This bracket joins an exoskeleton's left ankle to its foot plate; places count from the ankle axis and the inner face of the shank's hub. The hub's 42 mm boss reaches 18.5 mm inboard, and at 41 mm radius it carries a 12 mm stop pin straight up, 17 mm long, and four 6 mm pins, 15 mm long, one behind each end of two 55 mm spring packs, whose 21 mm cups lie 33.5 mm from the axis at 125° either side of up; the 42 mm axle has a 68 mm flange, 30 mm inboard, with twelve M4 screws on 55 mm. M8 foot pivots enter 152 mm ahead and 45 mm behind, 89 mm down and 22.5 mm inboard, an M8 strut eye bears 100 mm ahead, 49 mm up and 7 mm outboard with 3.2 kN, and travel ends under 160 N m at 15° toes up and at a settable 0 to 25° toes down; two a year.

The springs, pins and stops all work inside the bracket, so it becomes a thick hub on a thin plate. I mill it from 7075: 29 mm at the hub, 15 mm elsewhere. 

Each spring pack gets a channel 55 mm long and 21.2 mm wide, with 8.6 mm of floor left under it. Four of the axle's twelve core holes, 9.3 mm deep, break through that floor and are deburred there; their threads end at 7.2 mm, so no screw reaches a cup. The pins run in curved tracks. At 160 N m the stop pin presses with 3.9 kN, about 20 MPa over 12 by 16 mm, so the end of its track can be the toes-up stop. Toes down must be settable, so a nose behind the hub takes an M8 set screw that meets the same pin.

A 22 mm boss brings the strut's seat outboard. The foot pivots screw into the ends of a rail 20 mm high. It stays solid for 26 mm at each end, round threads 16 mm deep. Between them, and in the forward arm, pockets leave webs of 4 and 3 mm to save weight.

The part in build123d (millimetres):

```python
"""Left foot bracket."""

import math
from build123d import *

ANKLE_RANGE = (-25, 15)  # toes up
LEAD_IN = 0.5
PITCH = {3: 0.5, 4: 0.7, 5: 0.8, 6: 1, 8: 1.25}
CLOSE_M8 = 8.2  # for a screw that serves as a pivot
HUB_D = 112
END_PLAY = 0.1
AXLE_D = 42
AXLE_FLANGE = (68, 4)
AXLE_CIRCLE = 55
BRACKET_Z, BRACKET_T, BRACKET_HUB_D = -30, 15, 108
WELL_Z, WELL_PLAY, WELL_CORNER = -19, 0.4, 3.2  # the floor round the boss of the shank's hub; the play and the corners of the bracket's channels and tracks
SPRING_L = 49
CUP_D = 21
CUP_T = 3
CUP_PLAY = 0.2
SPRING_R, SPRING_ANGLE = 33.5, 125  # from the shank's direction
PIN_R, SPRING_PIN, ANKLE_PIN = 41, (6, 28, 15), (12, 35, 17)  # hardened pins in the shank's hub: diameter, length, and how far they stand out
HEEL_STOP, HEEL_STOP_AT, HEEL_STOP_TILT = (8, 40), (32, 40, -10), 8  # the screw; the seat of its lock nut; its slope to the rear
NUT_ROOM = 19
BRACKET_FRONT, BRACKET_REAR, ROLL_Y = -152, 45, -89
STRUT_X = -100
STRUT_TOP = 49
HUB_FACE, STRUT_FACE, STRUT_BOSS_D, NUT_SEAT = -1, 7, 22, (18, 2)
UP = (Align.CENTER, Align.CENTER, Align.MIN)
DOWN = (Align.CENTER, Align.CENTER, Align.MAX)
FLIP = Rot(180, 0, 0)


def polar(r, angle):
    return r * math.cos(math.radians(angle)), r * math.sin(math.radians(angle))


def circle_of(d, count, z, start=0):
    return [Pos(*polar(d / 2, start + 360 * k / count), z) for k in range(count)]


def under(places):
    """The same places, worked on from below."""
    return [place * FLIP for place in places]


def facing(at, way):
    return Plane(at, z_dir=way).location


def drill(places, d, depth):
    with Locations(*places):
        Cylinder(d / 2, depth, align=DOWN, mode=Mode.SUBTRACT)


def tap(places, d, depth):
    """Threads of that depth; the core hole goes three pitches deeper."""
    drill(places, d, depth)
    drill(places, core_of(d), depth + 3 * PITCH[d])


def core_of(d):
    return round(d - PITCH[d] + 0.01, 1)


def seat(place, d, depth, lead=LEAD_IN):
    """A bore with its lead-in."""
    drill([place], d, depth)
    with Locations(place):
        Cone(d / 2, d / 2 + lead, lead, align=DOWN, mode=Mode.SUBTRACT)


def disc(d, low, high, mode=Mode.ADD):
    with Locations((0, 0, low)):
        Cylinder(d / 2, high - low, align=UP, mode=mode)


def outline(points, radius=0):
    area = sum(a[0] * b[1] - a[1] * b[0] for a, b in zip(points, [*points[1:], points[0]]))
    with BuildSketch() as sketch:
        Polygon(*(points if area > 0 else points[::-1]), align=None)
        if radius:
            fillet(sketch.vertices(), radius)
    return sketch.sketch


def slab(sketch, low, high, mode=Mode.ADD):
    extrude(Pos(0, 0, low) * sketch, high - low, dir=(0, 0, 1), mode=mode)


def rounded_box(xs, ys):
    return [(xs[0], ys[0]), (xs[1], ys[0]), (xs[1], ys[1]), (xs[0], ys[1])]


def handed(side):
    """The piece is drawn for the left; the right one is its mirror image."""
    if side < 0:
        mirror(about=Plane.YZ, mode=Mode.REPLACE)


def level(places, z):
    """The same places in plan, at another height."""
    return [Location((place.position.X, place.position.Y, z), place.orientation) for place in places]


AXLE_SCREWS = under(circle_of(AXLE_CIRCLE, 12, BRACKET_Z - AXLE_FLANGE[1], 15))
CHANNEL_L, CHANNEL_Z = SPRING_L + 2 * CUP_T, -CUP_D - WELL_PLAY
CHANNELS = [Rot(0, 0, way * SPRING_ANGLE) * Pos(0, SPRING_R) for way in (-1, 1)]
PIN_SPREAD = math.degrees(math.asin((CHANNEL_L + SPRING_PIN[0] + END_PLAY) / 2 / PIN_R))
PIN_ANGLES = [90 + side * SPRING_ANGLE - way * PIN_SPREAD for side in (-1, 1) for way in (-1, 1)]  # one behind each cup
HEEL_STOP_SEAT = Rot(0, 0, -HEEL_STOP_TILT) * facing(HEEL_STOP_AT, (1, 0, 0))


def pin_track(pin, angle):
    """The track of a pin of the shank's hub. The stop pin meets its ends at the ends of the ankle's range; the spring pins stay 0.5 clear of theirs."""
    short = math.degrees(WELL_PLAY / 2 / PIN_R)
    start, end = angle + ANKLE_RANGE[0] + short, angle + ANKLE_RANGE[1] - short
    with BuildSketch() as track:
        SlotArc(Edge.make_circle(PIN_R, start_angle=start, end_angle=end), pin + WELL_PLAY)
    return track.sketch


ROLL_Z = BRACKET_Z + BRACKET_T / 2
ROLL_PLACES = [facing((BRACKET_FRONT, ROLL_Y, ROLL_Z), (-1, 0, 0)), facing((BRACKET_REAR, ROLL_Y, ROLL_Z), (1, 0, 0))]
side = 1

face, rail = BRACKET_Z + BRACKET_T, (ROLL_Y - 10, ROLL_Y + 10)
with BuildPart() as bracket:
    with BuildSketch() as plate:
        Circle(BRACKET_HUB_D / 2)
        Polygon((0, BRACKET_HUB_D / 2 - 4), (-125, 68), (BRACKET_FRONT, rail[1] + 4), (BRACKET_FRONT, rail[0]), (BRACKET_REAR, rail[0]), (BRACKET_REAR, rail[1]), (26, rail[1] + 12), (26, 0), align=None)
        fillet(plate.vertices().filter_by(lambda v: abs(v.X - 26) < 0.01 or v.Y > 40), 7)
        add(outline(((-112, rail[1]), (4, rail[1]), (-6, -62), (-48, -46), (-76, -18)), 6), mode=Mode.SUBTRACT)
    slab(plate.sketch, BRACKET_Z, face)
    disc(BRACKET_HUB_D - 1, face, HUB_FACE)
    with Locations((STRUT_X, STRUT_TOP, face)):
        Cylinder(STRUT_BOSS_D / 2, STRUT_FACE - face, align=UP)
    (seat_x, seat_y, seat_z), tilt = HEEL_STOP_AT, Rot(0, 0, -HEEL_STOP_TILT)
    slab(tilt * outline([(0, 0), polar(BRACKET_HUB_D / 2 - 1, 35), (seat_x + 0.5, seat_y + 7.5), polar(BRACKET_HUB_D / 2 - 1, 77)]), BRACKET_Z, HUB_FACE)  # a nose for the heel stop's nut
    slab(tilt * outline(rounded_box((seat_x, HUB_D), (seat_y - NUT_ROOM / 2, HUB_D)), WELL_CORNER), seat_z - NUT_ROOM / 2, HUB_FACE, Mode.SUBTRACT)
    disc(AXLE_D + 1, WELL_Z, HUB_FACE, Mode.SUBTRACT)
    for channel in CHANNELS:
        slab(channel * outline(rounded_box((-CHANNEL_L / 2, CHANNEL_L / 2), (-(CUP_D + CUP_PLAY) / 2, (CUP_D + CUP_PLAY) / 2)), WELL_CORNER), CHANNEL_Z, HUB_FACE, Mode.SUBTRACT)
    for angle in PIN_ANGLES:
        slab(pin_track(SPRING_PIN[0] + 1, angle), -SPRING_PIN[2] - 0.5, HUB_FACE, Mode.SUBTRACT)
    slab(pin_track(ANKLE_PIN[0], 90), -ANKLE_PIN[2] - 0.5, HUB_FACE, Mode.SUBTRACT)
    drill([HEEL_STOP_SEAT], HEEL_STOP[0], HEEL_STOP[1] / 2)
    seat(Pos(0, 0, BRACKET_Z) * FLIP, AXLE_D, WELL_Z - BRACKET_Z)
    slab(outline(((-143, -72), (-118, -72), (-80, -10), (-58, -10), (-48, 45), (-84, 48), (-84, 34), (-123, 34)), 5.5), BRACKET_Z, face - 3, Mode.SUBTRACT)
    slab(outline(rounded_box((BRACKET_FRONT + 26, BRACKET_REAR - 26), (rail[0] + 4, rail[1] - 4)), 5.5), BRACKET_Z, face - 4, Mode.SUBTRACT)
    tap(level(AXLE_SCREWS, BRACKET_Z), 4, 7.2)
    drill([Pos(STRUT_X, STRUT_TOP, STRUT_FACE)], CLOSE_M8, STRUT_FACE - BRACKET_Z)
    drill(under([Pos(STRUT_X, STRUT_TOP, BRACKET_Z)]), *NUT_SEAT)
    tap(ROLL_PLACES, 8, 16)
    handed(side)

result = bracket.part
```
